The main casing of a planetary drive hangs under a vehicle's plate. Heights are from the plate's underside, up positive.

- Plate: 100 mm H7 bore, eight M5 bolts on a 112 mm circle, put in from above, with nuts under the adapter. Outline 124 mm with a flat 58 mm from the axis, centred on a bolt.
- Adapter below, same outline, top at -12; pocket 92 mm. Its eight M5 screws stand midway between the bolts and reach 6 mm in. A 4 mm dowel on that circle, at 101.25° from +x (flat on -y), reaches 6.5 mm in.
- A centring boss, 87.96 mm, rises in the pocket from a face at -16 to -12.5.
- Lower bearing: 78 mm outside, -11.5 to -1.5.
- Three 30-tooth planets, module 0.8, shift -0.3, on a 21.6 mm radius, from -0.5 to 15.5, need a fixed 84-tooth ring.
- Bearing ring on top at 19: spigot at most 81.96 mm wide, down to 15.7; sixteen M3 screws on 91 mm, 4 mm in.
- Loads: 3 kN sideways at 61; 106 N m on the ring teeth.
- 400 a year.

The ring teeth's 106 N m has to reach the flange, and the shortest way is to cut them in the casing itself. That asks for gear steel throughout: quenched and tempered 42CrMo4, turned, drilled, milled on the flat, broached and blackened.

The toothed band is 16 mm wide with a 65.5 mm bore. Every other bore is at least 73 mm, wider than the tooth spaces, so the broach passes straight through. The lower bearing has a tight seat against a shoulder under the teeth. The lower end is bored 88 mm and centres on the boss, steel on steel, with 0.04 mm of play.

The flange is 12 mm thick. The side load tilts it with 3 kN × 61 mm = 183 N m, about 0.8 kN on the worst bolt. Above it come a 100 mm pilot, 6 mm high, and a 98 mm body that clears the plate's bore. The flat cuts the front bolt hole open, so that hole's lips are rounded.

The part in CadQuery (millimetres):

```python
"""Housing. Its lower end is z = 0, so the plate's underside is at z = 15.8; the Z_ levels below put that underside at 149."""

import math
import cadquery as cq

EASY = 0.08
PRESS = 0.02
N7 = 0.01
CLEAR = {2.5: 2.9, 3: 3.4, 4: 4.5, 5: 5.5, 8: 9}  # clearance holes, ISO 273
CORE = {2.5: 2.05, 3: 2.5, 4: 3.3, 5: 4.2, 8: 6.8, 16: 14.5}  # tap drills
DOWEL_D, DOWEL_L, DOWEL_OUT, DOWEL_AIR = 4, 10, 3.5, 1  # ISO 8734, its free end, and the room under each end
DOWEL_TIGHT_D = DOWEL_D - PRESS
Z_FLANGE, Z_FLANGE_TOP, Z_PILOT_TOP = 137, 149, 155
Z_BEARING_RING = 168
PRESSURE_ANGLE = 20
FLANGE_D = 124
PILOT_D = 100
BODY_D = 98
FLANGE_HOLES, FLANGE_PCD = 16, 112
FLAT_DEPTH = 4  # one flat, 44 wide, runs down flange and adapter and cuts the front hole open
LIP_R, RIM_EDGE, HOLE_EDGE = 0.2, 0.4, 0.3  # broken edges: that hole's lips, along the flat, and the holes' open mouths
Y_FLAT = FLAT_DEPTH - FLANGE_D / 2
RING_SCREWS, RING_PCD = 16, 91
RING_THREAD, RING_DRILL = 5.5, 7.5  # depths in the housing
POCKET_D = 92
RING_BOSS_D = 88
Z_RING1_TOP = 136.5
RING_SPIGOT_D, SHOULDER_D = 82, 73  # bearing ring in the housing; bore of the main bearings' shoulders
MODULE = 0.8
SHIFT = 0.3
BACKLASH = 0.03
RING_TEETH = 84
RING_SPACES = (MODULE, RING_TEETH, -SHIFT, -BACKLASH)  # the ring's tooth spaces: module, teeth, shift, backlash
RING_BORE = 65.5
WIDTH2 = 16
WASHER_T = 0.5
END_PLAY = 0.2
MAIN_BEARING = (60, 78, 10)
Z_LOWER_MAIN = 137.5
Z_WINDOW = 148
Z_PLANET2 = Z_WINDOW + WASHER_T
Z_RING2_TOP = Z_PLANET2 + WIDTH2
Z_CARRIER1 = 133


def polar(radius, angle):
    return radius * math.cos(math.radians(angle)), radius * math.sin(math.radians(angle))


def circle_of(pcd, count, start=0):
    return [polar(pcd / 2, start + 360 * k / count) for k in range(count)]


RING_SCREWS_AT = circle_of(RING_PCD, RING_SCREWS)
MOUNT_AT = circle_of(FLANGE_PCD, FLANGE_HOLES // 2)
ADAPTER_SCREWS_AT = circle_of(FLANGE_PCD, FLANGE_HOLES // 2, 360 / FLANGE_HOLES)
FLANGE_DOWEL_AT = polar(FLANGE_PCD / 2, 90 + 180 / FLANGE_HOLES)


def tip_d(gear):
    module, teeth, shift, _ = gear
    return module * (teeth + 2 + 2 * shift)


def flank(gear, inner, outer):
    """Radius and half the tooth's angle along an involute flank."""
    module, teeth, shift, backlash = gear
    alpha = math.radians(PRESSURE_ANGLE)
    base = module * teeth / 2 * math.cos(alpha)
    at_base = (math.pi / 2 + 2 * shift * math.tan(alpha) - backlash / module) / teeth + math.tan(alpha) - alpha
    first, last = (math.sqrt((r / base) ** 2 - 1) for r in (inner, outer))
    rolls = [first + (last - first) * math.sqrt(k / 4) for k in range(5)]
    return [(base * math.hypot(1, t), math.degrees(at_base - t + math.atan(t))) for t in rolls]


def toothed(teeth, side, root, start=0):
    """The outline of a wheel with these flanks, a tooth at the angle start."""
    pitch, edges = 360 / teeth, []
    for k in range(teeth):
        mid = start + k * pitch
        rise = [cq.Vector(*polar(r, mid - a)) for r, a in side]
        fall = [cq.Vector(*polar(r, mid + a)) for r, a in side[::-1]]
        tip, valley = cq.Vector(*polar(side[-1][0], mid)), cq.Vector(*polar(root, mid + pitch / 2))
        following = cq.Vector(*polar(side[0][0], mid + pitch - side[0][1]))
        edges += [cq.Edge.makeSpline(rise), cq.Edge.makeThreePointArc(rise[-1], tip, fall[0]),
                  cq.Edge.makeSpline(fall), cq.Edge.makeThreePointArc(fall[-1], valley, following)]
    return cq.Wire.assembleEdges(edges)


RING_FLANK = flank(RING_SPACES, RING_BORE / 2 - 0.1, tip_d(RING_SPACES) / 2 + MODULE / 4)


def ring_spaces():
    """What the broach takes out of a ring gear, which keeps a tooth on +x."""
    return toothed(RING_TEETH, RING_FLANK, RING_FLANK[0][0], 180 / RING_TEETH)


def contour(base, steps, way, edge):
    """Radius and height along the outside (way 1) or the bore (way -1), from the bottom up, with its outer corners chamfered."""
    points, low = [], base
    for k, (d, high, *own) in enumerate(steps):
        upper = own[0] if own else None
        for z, other, along, wish in ((low, k - 1, 1, None), (high, k + 1, -1, upper)):
            drop = way * (d - steps[other][0]) / 2 if 0 <= other < len(steps) else 9
            size = round(min(edge, drop / 3, (high - low) / 3), 1) if wish is None else wish
            r, h = d / 2, z - base
            points += [(r - way * size, h), (r, h + along * size)][::along] if size >= 0.2 else [(r, h)]
        low = high
    return [p for k, p in enumerate(points) if not k or math.dist(p, points[k - 1]) > 1e-6]


def half_section(base, outside, bore, edge):
    points = contour(base, outside, 1, edge) + contour(base, bore, -1, edge)[::-1]
    return cq.Workplane("XZ").polyline(points).close()


Z_HOUSING = Z_CARRIER1 + END_PLAY
HEIGHT = Z_BEARING_RING - Z_HOUSING
OUTSIDE = [(POCKET_D - EASY, Z_FLANGE), (FLANGE_D, Z_FLANGE_TOP), (PILOT_D, Z_PILOT_TOP, 1), (BODY_D, Z_BEARING_RING)]
BORE = [(RING_BOSS_D, Z_RING1_TOP + END_PLAY), (MAIN_BEARING[1] - N7, Z_LOWER_MAIN + MAIN_BEARING[2]), (SHOULDER_D, Z_PLANET2), (RING_BORE, Z_RING2_TOP),
        (RING_SPIGOT_D, Z_BEARING_RING)]


def flange_outline(screw_hole, tall):
    """Flange and adapter from above: the flat and the sixteen holes. The round rim stands a little over, and ends at the turned blank."""
    lips = cq.selectors.BoxSelector((-CLEAR[5] / 2, Y_FLAT - LIP_R, 0), (CLEAR[5] / 2, Y_FLAT + LIP_R, tall))
    return (
        cq.Workplane("XY")
        .circle(FLANGE_D / 2 + 1)
        .extrude(tall)
        .cut(cq.Workplane("XY").center(0, Y_FLAT - FLANGE_D / 2).rect(FLANGE_D, FLANGE_D).extrude(tall))
        .cut(cq.Workplane("XY").pushPoints(MOUNT_AT).circle(CLEAR[5] / 2).extrude(tall))
        .edges("|Z")
        .edges(lips)
        .fillet(LIP_R)
        .cut(cq.Workplane("XY").pushPoints(ADAPTER_SCREWS_AT).circle(screw_hole / 2).extrude(tall))
    )


def flat_edges(low, high):
    """The section of the chamfers along the flat's lower and upper edge."""
    return cq.Workplane("YZ").pushPoints([(Y_FLAT - RIM_EDGE, low), (Y_FLAT - RIM_EDGE, high)]).polygon(4, 4 * RIM_EDGE)


housing = (
    half_section(Z_HOUSING, OUTSIDE, BORE, 0.4)
    .revolve(360, (0, 0, 0), (0, 1, 0))
    .intersect(flange_outline(5, HEIGHT))
    .cut(flat_edges(Z_FLANGE - Z_HOUSING, Z_FLANGE_TOP - Z_HOUSING).extrude(FLANGE_D / 2, both=True))
)
for spots, d in ((MOUNT_AT, CLEAR[5]), (ADAPTER_SCREWS_AT, 5)):
    mouth = d / 2 + HOLE_EDGE
    cone = cq.Solid.makeCone(0, mouth, mouth)
    housing = housing.cut(
        cq.Workplane("XY", origin=(0, 0, Z_FLANGE_TOP - Z_HOUSING - mouth))
        .pushPoints(spots)
        .eachpoint(lambda loc: cone.moved(loc))
    )
housing = (
    housing.faces(">Z")
    .workplane(origin=(0, 0, 0))
    .pushPoints(RING_SCREWS_AT)
    .cboreHole(CORE[3], 3, RING_THREAD, RING_DRILL)
)
housing = housing.cut(
    cq.Workplane("XY", origin=(*FLANGE_DOWEL_AT, Z_FLANGE - Z_HOUSING))
    .circle(DOWEL_TIGHT_D / 2)
    .extrude(DOWEL_L - DOWEL_OUT + DOWEL_AIR)
)
housing = housing.cut(cq.Workplane("XY").add(ring_spaces()).toPending().extrude(HEIGHT))

result = housing
```
